A hood has to close in a power switch, 56 × 36 × 24 mm, that stands on a flat metal floor beside the central cover of a motion platform. With x outward from the machine's axis and heights taken down from the cover's top, with which the hood is flush, the floor lies at 43.6 mm, the cover's edge is at x 112 and 74 mm wide, the switch is centred at (155, 0) and turned 8°, and two 3.5 mm tapping screws, 38 mm long, come up through the 5 mm floor and the switch, 14 mm to each side of its centre; leads enter from the cover's side and leave near (186, −23.5), and 7 mm screw heads on the floor at (104, −24) and (209, 12) must stay free. It is in plain view indoors, 600 are needed a year, and any tooling for it must stay simple.

At 600 a year a plain mould pays, provided nothing needs a slide. So the hood is a shell of black ABS, open below, with everything shaped along the line of pull. Walls and roof are 2.4 mm and all sides have 3° of draft.

The outline follows the cover's 74 mm edge with a 1 mm gap, then slants in at the outer end to leave the floor's screw head free.

Two bosses hang 18 mm from the roof and end on top of the switch. The tapping screws run 9 mm into them, so the same two screws hold floor, switch and hood together and none shows from above. The bosses taper, and at the root their wall is 2.45 mm thick, as much as the roof. The usual limit is 60% of the roof, 1.4 mm, but a wall that thin could split round the screws. Set straight on the 2.4 mm roof with a 1 mm fillet, each root would be a lump 3.3 mm thick, and two sink marks would be likely to show on top, in plain view. So the roof's underside has a recess 0.8 mm deep and 12 mm across round each root, with a bevelled edge; the bore goes as deep, and the fillet is only 0.5 mm. That leaves 1.6 mm of roof there and a lump of 2.65 mm, a tenth more than the roof elsewhere. The top gets a spark-eroded texture to hide what sink is left.

The leads pass through two notches: one 62 mm wide toward the cover, and one 24 mm wide near the outgoing leads. Both are open at the rim, so the core forms them without side action, and the hood can be set down over leads that are already connected.

The model, in CadQuery:

```python
"""Cover arm."""

import math
import cadquery as cq

BOTH = (-1, 1)
FOOT_H = 50
TRAY_T = 6
TRAY_TOP = FOOT_H + TRAY_T
COVER_T = 5
COVER_LONG = 112
COVER_HALF = 37
COVER_WALL = 2.4
BOSS_ROOF, BOSS_RECESS_D = 1.6, 12  # the roof is thinner round the roots of the bosses
ARM_OUTLINE = ((COVER_LONG + 1, -COVER_HALF), (146, -39), (208, -15), (190, 32), (152, COVER_HALF), (COVER_LONG + 1, COVER_HALF))
ARM_DRAFT, ARM_CORNER = 3, 4
ARM_FLOOR_T = 5
SWITCH_AT, SWITCH_TURN, SWITCH_SIZE, SWITCH_SCREW = (155, 0), 8, (56, 36, 24), 14
SHROUD_T = 2
PILLAR_H = 261
CONTROL_STANDOFF = 20
BOARD_T = 1.6
PILLAR_TOP = TRAY_TOP + PILLAR_H
CONTROL_Z = PILLAR_TOP + SHROUD_T + CONTROL_STANDOFF
COVER_TOP = CONTROL_Z + BOARD_T + CONTROL_STANDOFF + COVER_T
ARM_H = COVER_TOP - PILLAR_TOP - ARM_FLOOR_T


def turn(point, angle):
    c, s = math.cos(math.radians(angle)), math.sin(math.radians(angle))
    return (point[0] * c - point[1] * s, point[0] * s + point[1] * c)


SWITCH_POINTS = [(SWITCH_AT[0] + x, SWITCH_AT[1] + y) for x, y in (turn((s * SWITCH_SCREW, 0), SWITCH_TURN) for s in BOTH)]
ARM_NOTCHES = (((COVER_LONG, 0), 0, (12, 2 * COVER_HALF - 12), -8), ((186, -23.5), 21, (24, 12), -15))  # ways for the leads: place, angle, size, roof


def arm_rim(inset=0):
    """The arm's outline at its open bottom."""
    grow = ARM_H * math.tan(math.radians(ARM_DRAFT)) - inset
    return (
        cq.Workplane("XY", origin=(0, 0, -ARM_H))
        .polyline(ARM_OUTLINE)
        .close()
        .offset2D(-ARM_CORNER)
        .offset2D(ARM_CORNER + grow)  # rounds the corners
    )


def arm_block(inset):
    """The arm as a solid block, wider at the bottom; with an inset, its hollow."""
    return arm_rim(inset).extrude(ARM_H - inset, taper=ARM_DRAFT).faces(">Z").edges().fillet(1)


def switch_cones(z, bottom_radius, top_radius, height):
    """A cone standing at height z on each of the switch's screw axes."""
    cone = cq.Solid.makeCone(bottom_radius, top_radius, height)
    return cq.Workplane("XY", origin=(0, 0, z)).pushPoints(SWITCH_POINTS).eachpoint(cone)


def make_cover_arm():
    """An open-bottomed hood over one drive's power switch; its rim stands on the arm floor."""
    boss, recess = ARM_H - SWITCH_SIZE[2] - BOSS_ROOF, COVER_WALL - BOSS_ROOF
    arm = arm_block(0).cut(arm_block(COVER_WALL))
    for at, angle, size, roof in ARM_NOTCHES:
        notch = (
            cq.Workplane("XY", origin=(*at, -ARM_H))
            .transformed(rotate=(0, 0, angle))
            .rect(*size)
            .extrude(ARM_H + roof, taper=ARM_DRAFT)
        )
        arm = arm.cut(notch)
    # recesses against sink marks; a spark-eroded texture on top hides the rest
    arm = arm.cut(switch_cones(-COVER_WALL, BOSS_RECESS_D / 2, BOSS_RECESS_D / 2 - recess, recess))
    # bosses for the screws
    arm = arm.union(switch_cones(-BOSS_ROOF - boss, 3.5, 3.75, boss))
    arm = arm.cut(switch_cones(-BOSS_ROOF - boss, 1.4, 1.3, boss))
    return arm.edges("%CIRCLE").filter(lambda edge: abs(edge.radius() - 3.75) < 0.01).fillet(0.5)


result = make_cover_arm()
```
